Each of the ROV's six thrusters needs a duct round its propeller, 72 a year in all. We have no money for moulds.

The propeller is 153 mm across. Measured from the duct's inlet face, its blade tips run between 31 and 47 mm. At the inlet a 4 mm stainless grille ties the duct to the motor, and at the outlet a 2.5 mm grille keeps fish out. Both have a flat rim from 160 to 180 mm across, with four 4.5 mm holes evenly spaced on a 170 mm circle.

The thruster makes about 350 N, ahead or astern, and up to half of that may act on the duct. The float leaves room for something 192 mm across and 80 mm long. Expect sea water at 600 m, and now and then a bit of rope dragged through.

The throat is 156 mm, which leaves 1.5 mm round the blade tips. It is parallel where the tips run, opens to 163 mm at the inlet and to 160 mm at the outlet, with soft radii between, so water is led in gently and can also be driven backwards. The inlet grille's rim, 160 mm inside, does stand 1.5 mm into the 163 mm mouth all round, a small step that the water has to pass.

Outside it is 182 mm, tapering to 179, and 70 mm long, inside the room given. That leaves walls of about 10 mm at both faces, enough for the grilles' M4 screws on the 170 mm circle. If half the thrust acts on the duct, each of the four screws at one end carries 175 / 4 = 44 N, little for a thread 11 mm deep in plastic.

Acetal doesn't corrode against the stainless grilles, and a blade that touches it will rub rather than jam. With moulds ruled out, it is turned from thick tube, then drilled and tapped.

CAD program (CadQuery, mm):

```python
"""Duct. z runs along the shaft from inlet to outlet; the inlet face lies at z = 30."""

import cadquery as cq

PITCH = 0.7  # M4
DRILL_POINT = 0.3  # length of a 118 degree point, in diameters

DUCT_Z = 30
DUCT_LENGTH = 70
GRILLE_RIM_BOLTS = 85
PROPELLER_D = 153
TIP_GAP = 1.5
DUCT_D = 182
THROAT_D = PROPELLER_D + 2 * TIP_GAP

# Half section: radius, z and the rounding of the corner
corners = [
    (DUCT_D / 2, DUCT_Z, 3),
    (DUCT_D / 2, DUCT_Z + 30, 300),
    ((DUCT_D - 3) / 2, DUCT_Z + DUCT_LENGTH, 1),
    ((THROAT_D + 4) / 2, DUCT_Z + DUCT_LENGTH, 0),
    (THROAT_D / 2, DUCT_Z + 56, 80),
    (THROAT_D / 2, DUCT_Z + 14, 50),
    ((THROAT_D + 7) / 2, DUCT_Z, 0),
]
half_section = cq.Sketch().polygon([(x, y) for x, y, _ in [*corners, corners[0]]])
for x, y, edge in corners:
    if edge > 0:
        corner = cq.selectors.NearestToPointSelector((x, y, 0))
        half_section = half_section.reset().vertices(corner).fillet(edge)
half_section.reset()

duct = cq.Workplane("XZ").placeSketch(half_section).revolve(360, (0, 0, 0), (0, 1, 0))

# Tapped holes for the grille rims, four in each end face
d, depth = 4, 11
tap_drill = round(d - PITCH + 0.001, 1)
drill_depth = depth + 3 * PITCH
tapped_hole = (
    cq.Workplane("XZ")
    .polyline([
        (0, 0),
        (d / 2, 0),
        (d / 2, depth),
        (tap_drill / 2, depth),
        (tap_drill / 2, drill_depth),
        (0, drill_depth + DRILL_POINT * tap_drill),
    ])
    .close()
    .revolve(360, (0, 0, 0), (0, 1, 0))
    .val()
)
for z, along in [(DUCT_Z, 1), (DUCT_Z + DUCT_LENGTH, -1)]:
    holes = (
        cq.Workplane(cq.Plane((0, 0, z), (1, 0, 0), (0, 0, along)))
        .polarArray(GRILLE_RIM_BOLTS, 45, 360, 4)
        .eachpoint(lambda loc: tapped_hole.moved(loc), True)
    )
    duct = duct.cut(holes)

result = duct
```
